- The earth contact in a type 2 car connector, 32 A. It must touch its pin before the live contacts and leave it last.
- Datum: the shoulder in the connector's moulded bore on which the contact seats; forward is toward the car. Sizes in mm.
- Pin: 6 across, enters through a 6.8 hole. The tube's face is at 29.5 and its bore ends at 28.3, narrowing from 8.9 to 8.4 on the way.
- The live contacts' mouths are at 24.
- Behind the shoulder the bore is 10.3. An 8 x 1.5 O-ring seals there, and a moulded sleeve with a 6.5 bore holds the contact from 4.5 behind.
- Conductor: 6 mm² flexible core, crimped.
- Plugged in daily, outdoors; the whole seven-way connector may need 100 N at most.
- 20,000 a year.

A round contact with a bore at each end is a lathe part. I turn it in phosphor bronze, which springs well, slit it and silver it.

The mouth is at 28 mm, 4 mm ahead of the live ones and still inside the tube. Two crossed slits make four fingers. Only a short band at the mouth, 5.8 mm across, touches the 6 mm pin, so each finger opens 0.1 mm. With almost 20 mm of free length it presses with about 3 x 110,000 x 0.53 x 0.1 / 19.8³ = 2.3 N, and with friction of 0.3 the four slide at about 3 N. A 15° lead-in guides the pin.

The 10 mm collar seats on the shoulder. Its groove is 8 mm across at the bottom and squeezes the O-ring by about 22%.

The crimp barrel is 6 mm outside and 3.8 mm inside. That is 17 mm² of metal, the smallest section in the path and nearly three times the core's. But phosphor bronze conducts only about 15% as well as copper, so it equals about 2.5 mm² of copper, less than half the core. For an earth that is enough: it carries current only in a fault, and in a short one the barrel warms by about 1 / 0.15 x (6 / 17)² = 0.83 times as much as the core.

CAD program (OpenSCAD, mm):

```openscad
// Earth contact.

$fn = 96;

pin = 6;
sleeve = 8;
collar = 10;
barrel = 6;
wire = 3.8;
EARTH_FRONT = 28;  // ahead of the live contacts, so that earth makes first
COLLAR_L = 4.5;
BARREL_END = -14;
CRIMP_L = 8;
SLIT = 0.6;
BORE_END = 5.5;
GRIP_FIT = 0.2;
BAND = 2.2;
LEAD_IN = 0.3;
LEAD_L = 1.1;
LAND = 1.5;
CHANNEL_L = 2;
CHANNEL_DEEP = 1;
eps = 0.01;

module turned(points) {
    rotate_extrude()
        polygon(points);
}

// Four fingers that spring on the pin with a band at their mouth, a grooved collar and a crimp barrel
module contact(front) {
    band = (pin - GRIP_FIT) / 2;
    bore = (pin + GRIP_FIT) / 2;

    difference() {
        turned([
            [0, BORE_END],
            [band, BORE_END],
            [band, BORE_END + 0.5],
            [bore, BORE_END + 0.5],
            [bore, front - BAND - 1],
            [band, front - BAND],
            [band, front - LEAD_L],
            [band + LEAD_IN, front],
            [sleeve / 2, front],
            [sleeve / 2, 0],
            [collar / 2, 0],
            [collar / 2, -COLLAR_L],
            [barrel / 2, -COLLAR_L],
            [barrel / 2, BARREL_END],
            [wire / 2, BARREL_END],
            [wire / 2, BARREL_END + CRIMP_L],
            [0, BARREL_END + CRIMP_L]
        ]);

        translate([0, 0, -LAND - CHANNEL_L])
            difference() {
                cylinder(r = collar, h = CHANNEL_L);
                translate([0, 0, -eps])
                    cylinder(r = collar / 2 - CHANNEL_DEEP, h = CHANNEL_L + 2 * eps);
            }

        for (a = [0, 90])
            rotate([0, 0, a])
                translate([-collar / 2, -SLIT / 2, BORE_END + 1])
                    cube([collar, SLIT, front]);
    }
}

contact(front = EARTH_FRONT);
```
